- Function: on a drone's steerable nose leg, it ties the strut to a pair of folding links that turn the wheel fork while the leg springs.
- Datum: the strut's axis and its lower end.
- Strut: 16 mm outside diameter, hard-anodised. It is a tube of 10 mm bore, and the fork's piston slides in it, behind the collar too, with 0.05 mm of play. The collar may use its lowest 18 mm.
- Upper links: two plates with 6.1 mm between them. Their 3 mm pin lies across, 16 mm ahead of the axis and 5 mm above the strut's end. The pin is fixed in the links and must turn in the collar.
- The collar's angle on the strut is set at assembly, so that the wheel points straight.
- Steering torque: 0.4 N·m at rest, 2 N·m when the servo stalls.
- Dust, water and grit from the runway.
- 100 a year.

Straightening the wheel calls for a collar that can be turned and then locked. One M4 set screw from behind does both. At 2 N·m it has to hold 2 / 0.008 = 250 N at the strut's surface, modest for that size. The strut's wall is only 3 mm, though, and the piston slides behind it, so the screw is tightened to 1 N·m and no more. That presses with 1 / (0.2 × 0.004) = 1250 N; with friction of 0.15 at its point and at the far side of the bore, it holds 2 × 0.15 × 1250 = 375 N. Reckoned as a ring 15 mm long, the strut then closes by about 0.03 mm of the piston's 0.05 mm; 2 N·m on the screw would pinch the piston.

The ring is 24 mm outside and 8 mm high, so its wall is 4 mm, just the length of a short set screw. The bore is reamed to 16.05 mm to pass over the strut's hard coat.

A lug 5.8 mm wide stands between the links with 0.15 mm on each side; more play there would let the wheel wander. It ends 4 mm beyond the pin's centre. The pin's hole is 3.05 mm so that it turns freely. Fillets of 1.6 mm join lug and ring, where side loads bend it.

Bore, cross hole and thread must lie true to one another, so it is milled from 6061 and anodised against grit and damp.

The part in OpenSCAD (millimetres):

```openscad
// Link collar. Z is the strut's axis, with the strut's lower end at Z = 182; X runs aft.

$fn = 96;
eps = 0.01;

STRUT_X = 50;
STRUT_D = 16;
LINK_X = 34;
LINK_Z = 187;
LINK_LUG = 6;

COLLAR_H = 8;
COLLAR_D = 24;
COLLAR_BORE = STRUT_D + 0.05;  // the bore leaves room for the strut's hard coat

x = LINK_X - STRUT_X;
half = LINK_LUG / 2 - 0.1;

module plan() {
    difference() {
        // fillets where the lug meets the ring
        offset(r = -1.6) offset(delta = 1.6) union() {
            circle(d = COLLAR_D);
            translate([x - 4, -half]) square([4 - x, 2 * half]);
        }
        circle(d = COLLAR_BORE);
    }
}

module collar() {
    difference() {
        translate([0, 0, LINK_Z - COLLAR_H / 2])
            linear_extrude(COLLAR_H) plan();

        // link pin, across the lug
        translate([x, 0, LINK_Z]) rotate([90, 0, 0])
            cylinder(d = 3.05, h = 20, center = true);

        // radial hole in the aft wall
        translate([0, 0, LINK_Z]) rotate([0, 90, 0])
            cylinder(d = 4, h = COLLAR_D / 2 + eps);
    }
}

collar();
```
